An electrical cabinet, 500 mm square outside with 1.5 mm walls, needs a face for its door's foam seal. The seal is 492 mm square outside and 18 mm wide. A quarter-turn lock sits in the door 212 mm to one side of the centre; its barrel is 19 mm thick, and its cam reaches 33 mm outward to catch behind this face. The finished mounting plate, 440 mm square, must still go in through the opening. Grit and cutting dust surround the cabinet, and 40 are built a year.

A flat square frame closes the gap between cabinet wall and seal. It is 496 mm outside, to be welded flush between the walls, and 449 mm inside. The walls stand 497 mm apart, and a frame of that full size would jam if it or the cabinet were a few tenths out. At 496 mm there is 0.5 mm a side, and still 2 mm of metal outside the seal. The weld bridges this gap and runs all round, because dust could pass the seal through any part left open.

The opening settles most of it. The 440 mm plate passes with 4.5 mm on each side. The frame is 23.5 mm wide, and the seal covers it from 456 to 492 mm, so the foam lies wholly on metal with 3.5 mm to spare inside and 2 outside.

The lock's barrel sits within the opening, 3 mm clear of the edge, and its cam then laps 20.5 mm behind the frame. No separate catch is needed.

Sheet of 2 mm DC01 is cut by laser in one piece. Four strips would waste less sheet, but each corner joint would be a step under the seal.

The model, in build123d:

```python
"""Door frame."""

from build123d import *

SHEET = 1.5
CABINET_W = 500
DOOR_WAY = 449
DOOR_FRAME_T = 2
DOOR_FRAME_GAP = 0.5  # to each wall, bridged by the weld
CUT = Mode.SUBTRACT


def block(x0, x1, y0, y1, z0, z1, mode=Mode.ADD):
    with Locations(((x0 + x1) / 2, (y0 + y1) / 2, (z0 + z1) / 2)):
        Box(abs(x1 - x0), abs(y1 - y0), abs(z1 - z0), mode=mode)


def slab(width, length, z0, z1, mode=Mode.ADD):
    block(-width / 2, width / 2, -length / 2, length / 2, z0, z1, mode)


def window(width, length, place, depth, radius=5):
    with BuildSketch(Plane(place)) as outline:
        RectangleRounded(width, length, radius)
    extrude(outline.sketch, amount=-depth, mode=CUT)


outside = CABINET_W - 2 * (SHEET + DOOR_FRAME_GAP)
inside = DOOR_WAY
t = DOOR_FRAME_T

with BuildPart() as frame:
    slab(outside, outside, -t, 0)
    window(inside, inside, Location(), t)

result = frame.part
```
